The last pinion of a high-torque servo turns freely on a fixed pin and drives the output wheel. Volume: 3,000 a year.

Datum: z = 0 is the outer face of the wheel that drives this pinion.
- Driving wheel: from z = 0 to 1.7, on the same axis. Its hole, with a shallow recess at z = 0, can be shaped to suit. The joint carries 1.96 N·m both ways.
- Output wheel: 42 teeth, module 0.4, 20°, shift −0.1, at 10.95 mm centres, face from z = 1.9 to 5.4. The ratio is 3.5.
- Pin: Ø2.2, hardened.
- Steel thrust faces at z = −0.05 and 5.6.
- Tooth force at stall: 805 N. Speed 292 rpm, greased.

The output wheel's 42 teeth and the ratio of 3.5 give 12 teeth. A shift of 0.5 thickens their roots, where 805 N on 3.5 mm of face makes 575 MPa even before the form factor. That calls for 16MnCr5, hobbed and case-hardened.

The pinion is 5.55 mm long, which leaves 0.05 to each thrust face. Its teeth are full for 3.85 mm and cover the whole face of the output wheel.

For the first 1.7 mm they are turned down from Ø6.0 to Ø5.5. This toothed spigot is pressed into a matching hole, and the wheel stops on the shoulder. Each of its teeth then carries about 67 N. The end is left soft and staked into a Ø4.7 collar, 0.3 thick, that lies in the wheel's recess.

The bore is reamed to Ø2.23 before hardening. Its 0.03 of play allows for distortion, and 0.98 mm of steel remains below the tooth roots.

The part in CadQuery (millimetres):

```python
"""Upper pinion."""

import math
import cadquery as cq


class Gear:
    def __init__(self, module, teeth, shift=0.0, backlash=0.02, topped=0.0):
        self.module = module
        self.teeth = teeth
        self.shift = shift
        self.backlash = backlash
        self.topped = topped

    @property
    def tip_d(self):
        return self.module * (self.teeth + 2 + 2 * self.shift) - self.topped

    @property
    def root_d(self):
        return self.module * (self.teeth - 2.5 + 2 * self.shift)


class Pinion:
    """At one end its teeth are turned down to a spigot, as long as its wheel's web is thick."""

    def __init__(self, gear, length, bore, spigot_d, web):
        self.gear = gear
        self.length = length
        self.bore = bore
        self.spigot_d = spigot_d
        self.web = web


EDGE = 0.15
PRESSURE_ANGLE = 20
CLOSE_BACKLASH = 0.01
UPPER_PINION = Gear(0.4, 12, 0.5, CLOSE_BACKLASH)
UPPER_FACE = 1.7
RUNNING_PLAY = 0.03
CENTRE_PIN_D = 2.2
UPPER = Pinion(UPPER_PINION, 5.55, CENTRE_PIN_D + RUNNING_PLAY, 5.5, UPPER_FACE)
STAKE_H = 0.3
STAKE_LAP = 0.25


def polar(r, degrees):
    return r * math.cos(math.radians(degrees)), r * math.sin(math.radians(degrees))


def teeth_outline(gear, smaller=0.0):
    """Involute teeth, one centred on +x; smaller comes off the diameters and the tooth thickness."""
    alpha = math.radians(PRESSURE_ANGLE)
    base_r = gear.module * gear.teeth / 2 * math.cos(alpha)
    root_r, tip_r = (gear.root_d - smaller) / 2, (gear.tip_d - smaller) / 2
    thickness = math.pi / 2 + 2 * gear.shift * math.tan(alpha) - (gear.backlash + smaller) / gear.module

    def half_angle(r):
        roll = math.acos(min(1.0, base_r / r))
        return math.degrees(thickness / gear.teeth + math.tan(alpha) - alpha - math.tan(roll) + roll)

    foot_r, pitch = max(base_r, root_r), 360 / gear.teeth
    middle_r = (2 * foot_r + tip_r) / 3
    at = lambda r, side, tooth=0: polar(r, tooth * pitch + side * half_angle(r))
    outline = cq.Workplane("XY").moveTo(*at(root_r, -1))
    for k in range(gear.teeth):
        if root_r < foot_r:
            outline = outline.lineTo(*at(foot_r, -1, k))
        outline = (
            outline.threePointArc(at(middle_r, -1, k), at(tip_r, -1, k))
            .threePointArc(at(tip_r, 0, k), at(tip_r, 1, k))
            .threePointArc(at(middle_r, 1, k), at(foot_r, 1, k))
        )
        if root_r < foot_r:
            outline = outline.lineTo(*at(root_r, 1, k))
        outline = outline.threePointArc(polar(root_r, (k + 0.5) * pitch), at(root_r, -1, k + 1))
    return outline.close()


def unstaked(pinion):
    """A pinion with its spigot from z = 0 up to the shoulder that its wheel stops on."""
    spigot_r, outside_r = pinion.spigot_d / 2, pinion.gear.tip_d
    blank = (
        cq.Workplane("XZ")
        .polyline([
            (0, 0),
            (spigot_r - EDGE, 0),
            (spigot_r, EDGE),
            (spigot_r, pinion.web),
            (outside_r, pinion.web),
            (outside_r, pinion.length),
            (0, pinion.length),
        ])
        .close()
        .revolve(360, (0, 0, 0), (0, 1, 0))
    )
    return teeth_outline(pinion.gear).extrude(pinion.length).intersect(blank)


pinion = UPPER

body = unstaked(pinion)
stake = cq.Workplane("XY").circle(pinion.gear.root_d / 2 + STAKE_LAP).extrude(STAKE_H)
bore = cq.Workplane("XY").circle(pinion.bore / 2).extrude(pinion.length)

result = body.union(stake).cut(bore)
```
